This piece closes the left side of a cart carrier's lifting deck and stiffens it. Measured from the deck's front top edge, the deck is 1,415 mm long, 4 mm thick, and folded down at the rear with an 8 mm outer radius. Half the payload, 2.2 kN, is spread along it between rollers at 81 and 1,296 mm. The chassis wall stands 3 mm inside it; the wall's top edge lies 111 mm below the deck's top when raised. When lowered, a scanner's view begins 206 mm below the deck's top. The cart's legs pass 32 mm outside the piece's inner face. An M18 × 1 sensor looks outward at 1,192 mm, 20 mm below the top, with a nut behind. Hands can reach its edges. Indoors, 50 a year.

Depth comes first: more than 111 mm, or a gap opens above the wall when the deck is up, and less than 206 mm, or it blocks the scanner when down. At 133 mm it overlaps the raised wall by 22 mm.

That depth also makes it a beam. The load bends it with 2.2 kN × 1,215 mm / 8, about 334 N m, which is 38 MPa in 3 mm S235. The thin sheet leaves 29 mm to the cart's legs.

It is laser cut flat, welded to the deck and powder coated. The sensor's thread is cut straight into the sheet, and the nut locks it. The upper rear corner has R8 to follow the deck's fold, and the edges of the outline are broken by 0.3 mm for the hands that touch them. The two square corners, upper front and lower rear, are broken by 0.3 mm across the sheet's thickness too, before the coating: left sharp, they could cut a hand.

The model, in build123d:

```python
"""Left skirt, drawn flat: x runs to the rear, y up and z outward. The deck's front top edge lies at x = 208, y = 416."""

from build123d import *

EDGE_BREAK = 0.3  # on the cut edges that a hand can meet
DECK_FRONT = 208
DECK_END = 1623
DECK_TOP = 416
DECK = 4
SKIRT = 3
SKIRT_H = 133
SENSOR_Y = 1400
SENSOR_Z = 396
CUT = Mode.SUBTRACT


def holes(d, spots):
    """Round holes in the open sketch."""
    with Locations(*spots):
        Circle(d / 2, mode=CUT)


def outline(*corners):
    """A face through corners (x, y), or (x, y, radius) where the corner is rounded."""
    with BuildSketch() as sketch:
        points = [c[:2] for c in corners]
        turn = sum(a[0] * b[1] - a[1] * b[0] for a, b in zip(points, points[1:] + points[:1]))
        Polygon(*(points if turn > 0 else points[::-1]), align=None)
        for c in corners:
            if len(c) > 2:
                fillet(sketch.vertices().sort_by_distance((*c[:2], 0))[0], c[2])
    return sketch.sketch


def skirt_blank(sensor):
    with BuildPart() as side:
        with BuildSketch():
            add(outline((DECK_FRONT, DECK_TOP - SKIRT_H, 3), (DECK_END, DECK_TOP - SKIRT_H), (DECK_END, DECK_TOP, 2 * DECK), (DECK_FRONT, DECK_TOP)))
            if sensor:
                holes(18, [(SENSOR_Y, SENSOR_Z)])
        extrude(amount=SKIRT)
    return side.part


blank = skirt_blank(sensor=True)
free = lambda middle: True
open_holes = ()

with BuildPart() as piece:
    add(blank)
    normals = {}
    for face in piece.faces():
        for edge in face.edges():
            normals.setdefault(edge, []).append(face.normal_at(edge @ 0.5))
    square = [edge for edge, sides in normals.items() if abs(sides[0].dot(sides[-1])) < 0.01]  # with the two square corners, across the thickness
    chamfer([edge for edge in square if (round(2 * edge.radius, 1) in open_holes if edge.is_closed else free(edge @ 0.5))], EDGE_BREAK)

result = piece.part
```
